This is the rear half of a toy-sized robot's right hand, which doesn't move: a thumb and one longer finger that hold an object up to 16 mm thick and 50 g.

Datum: x along the arm from the elbow axis, y toward the finger, z backward from the plane where the front half meets it. The hand should reach about x = 100.

At the wrist the forearm has a square neck, 21 mm across, with a groove 2.0 mm wide from x = 37.6 to 39.6 between flanges 26 mm across. The hand hangs in that groove and must not turn. The forearm's skin there is 34.4 mm wide and 16.6 mm deep on this side.

The front half has two screw seats at x = 59.5, y = -8 and 9.5, ending at z = -4. Their 2.2 mm tapping screws reach 7.9 mm further. Someone may pull the hand with 20 N. We build 10,000 a year.

A rigid hollow hand in two halves suits injection-moulded ABS, with 1.8 mm walls and the mould opening along z.

The end wall, also 1.8 mm, drops into the forearm's groove, and a square window in it fits round the neck. When the halves close, the hand can neither slide off nor turn.

The palm starts at the forearm's section and runs out to x = 101. The opening is 17.6 mm wide at the joint plane, enough for a 16 mm object. The thumb ends at x = 87; the finger goes on and hooks inward to 13 mm from the thumb's tip, so that a round object thicker than that doesn't slip out forwards.

A rigid opening alone doesn't grip: a bare 16 mm object has 1.6 mm of play and can slide out along z, and one under 13 mm can also slip out forwards. So each object for the hand wears a tight sleeve of foam rubber, 19 mm across and at least 20 mm long, pushed in along z and squeezed to 17.6 mm by thumb and finger.

50 g weighs 0.5 N, so at a friction of 0.5 thumb and finger must each press with 0.5 N. The foam is of a grade that takes 35 kPa to squeeze by a quarter. Round a thin rod it is some 9 mm thick and gives way by 0.4 mm on average, or 4 %: about 6 kPa, which over a strip of 6.5 x 20 mm makes 0.8 N. Round a 16 mm object it is only 1.5 mm thick and presses with about 5 N, a quarter of the pull that the thumb is reckoned for below. To slip out forwards, the sleeve would have to be squeezed by 6 mm instead of 1.4 mm.

Two bosses, 4.8 mm at the tip, stand 4 mm past the joint plane to meet the front half's seats. Their holes are cored 16 mm deep, well beyond the screws. Inside corners at the roof are rounded at the wrist, the throat and the finger, where a pull would start a crack. The thumb is only about 2 mm wide inside and keeps square corners; 20 N at its tip bends it with about 4 MPa, a tenth of what ABS bears.

The model, in CadQuery:

```python
"""Right claw back."""

import math
import cadquery as cq

FOREARM = 101
DRAFT = 1
LEAN = 0.6
SHUT_OFF = 3.5
COVE = 0.9
BOSS_D, PILOT_D = 4.8, 1.8  # for ISO 7049 ST2.2 tapping screws
ARM_TOP = 16.6
WRIST = 36.6
WRIST_GAP = 1.1
WRIST_HALF = 10.5
HAND_ROWS = [(WRIST + WRIST_GAP, -17.3, 17.3, 16.6), (49, -17.9, 18, 16.6), (61, -18.4, 18.2, 16.4), (74, -18.9, 16.7, 16),
             (87, -19.2, 12.4, 15.4), (FOREARM + 1, -19.2, 2.6, 14.8)]  # 1 more than the section's x, thumb side, finger side, half thickness
CLAW_OUTLINE = [(69.5, -13.3, 7.5), (87, -13.3, 1), (87, -30, 1), (112, -30, 1), (FOREARM + 1, 6, 1), (96.5, -4.5, 1.5), (82.5, 4.3, 9), (69.5, 4.3, 7.5)]  # the opening: 17.6 wide, to squeeze the 19 mm foam sleeve that each object wears
THUMB_HALF, THUMB_ROOT, FINGER_HALF, FINGER_ROOT = 10.3, 68, 14, 80
HAND_WALL, HAND_SCREWS, HAND_JOINT = 1.8, [(59.5, -8), (59.5, 9.5)], 4
HAND_CORNERS = [(40, 0, 15), (70, 4, 14), (90, 2, 12), (91, 8, 12)]  # inside, where the wrist's wall, the claw's throat and the finger's sides meet the roof


def slope(degrees):
    return math.tan(math.radians(degrees))


def outline(corners, inset=0.0):
    """A polygon of (x, y, radius) with its corners rounded, drawn in by inset."""
    area = sum(a[0] * b[1] - b[0] * a[1] for a, b in zip(corners, corners[1:] + corners[:1]))
    corners = corners if area > 0 else corners[::-1]
    bends = []
    for before, here, after in zip(corners[-1:] + corners[:-1], corners, corners[1:] + corners[:1]):
        at = cq.Vector(*here[:2])
        come, go = (at - cq.Vector(*before[:2])).normalized(), (cq.Vector(*after[:2]) - at).normalized()
        turn = math.atan2(come.cross(go).z, come.dot(go))
        left = cq.Vector(0, 0, 1).cross(come + go).normalized()
        at = at + left * (inset / math.cos(turn / 2))
        radius = max(here[2] - math.copysign(1, turn) * inset, 0.4) if here[2] else 0
        run = radius * math.tan(abs(turn) / 2)
        bends.append((at - come * run, at + left * math.copysign(radius / math.cos(turn / 2) - radius, turn), at + go * run))
    edges = []
    for bend, following in zip(bends, bends[1:] + bends[:1]):
        if (bend[2] - bend[0]).Length > 1e-6:
            edges.append(cq.Edge.makeThreePointArc(*bend))
        if (following[0] - bend[2]).Length > 1e-6:
            edges.append(cq.Edge.makeLine(bend[2], following[0]))
    return cq.Wire.assembleEdges(edges)


def prism(wire, z0, z1, draft=0.0, on="XY"):
    """The outline at z0, drawn to z1; with draft it narrows on the way."""
    face = cq.Face.makeFromWires(wire)
    solid = cq.Solid.extrudeLinear(face, cq.Vector(0, 0, z1 - z0), draft)
    return solid.moved(cq.Plane.named(on).location * cq.Location((0, 0, z0)))


def pin(x, y, root, tip, d, draft=0.0):
    """A boss or a hole, d across at its tip; with draft it grows toward its root."""
    start = cq.Plane((x, y, root), (0.8, 0.6, 0), (0, 0, tip - root))
    length = abs(tip - root)
    cone = cq.Solid.makeCone(d / 2 + length * slope(draft), d / 2, length)
    return cq.Workplane(obj=cone.moved(start.location))


def pilot(x, y, mouth, end):
    """The cored hole that a tapping screw bites into."""
    return pin(x, y, mouth, end, PILOT_D - 2 * abs(end - mouth) * slope(LEAN), LEAN)


def edges_at(part, points):
    return [min(part.edges().vals(), key=lambda edge: (edge.positionAt(0.5) - cq.Vector(at)).Length) for at in points]


def hand_body(inset=0.0):
    """The palm, lofted from the forearm's section, less the claw's opening and the steps down to thumb and finger."""
    sections = []
    for x, thumb, finger, high in HAND_ROWS:
        lean, low = high * slope(DRAFT), -2 * bool(inset)
        corners = [(thumb, low - inset, 0), (finger, low - inset, 0), (finger - lean, high, 4.2), (thumb + lean, high, 4.2)]
        sections.append(outline(corners, inset).moved(cq.Plane.named("YZ", (x - 1, 0, 0)).location))
    start = HAND_ROWS[0][0] + inset
    wrist = prism(outline([(20, -9, 0), (start - 9 * slope(LEAN), -9, 0), (start + 21 * slope(LEAN), 21, 0), (20, 21, 0)]), -30, 30, on="XZ")
    claw = prism(outline(CLAW_OUTLINE, -inset - 20 * slope(DRAFT)), 20, -4, DRAFT)
    steps = [prism(outline([(root - 2.5, 20, 0), (root + 2, high, 3), (110, high - 1, 0), (110, 20, 0)], -inset), start, end, on="XZ")
             for root, high, start, end in ((THUMB_ROOT, THUMB_HALF, 5 - inset, 30), (FINGER_ROOT, FINGER_HALF, -30, 8))]
    return cq.Workplane(obj=cq.Solid.makeLoft(sections).cut(wrist, claw, *steps).clean())


def hand_room():
    room = hand_body(HAND_WALL)
    return room.newObject(edges_at(room, HAND_CORNERS)).fillet(COVE)


def wrist_window():
    return (
        cq.Workplane("XY", origin=(WRIST + 4.5 / 2, 0, -2))
        .rect(4.5, 2 * (WRIST_HALF + 0.74))
        .extrude(WRIST_HALF + 0.05 + 2, taper=SHUT_OFF)
    )


half = hand_body().cut(hand_room())
for x, y in HAND_SCREWS:
    half = half.union(pin(x, y, 15.2, -HAND_JOINT, BOSS_D, LEAN))
half = half.newObject(edges_at(half, [(x, y, ARM_TOP - HAND_WALL) for x, y in HAND_SCREWS])).fillet(COVE / 2)
for x, y in HAND_SCREWS:
    half = half.cut(pilot(x, y, -HAND_JOINT, 12))
half = half.cut(wrist_window())

result = half
```
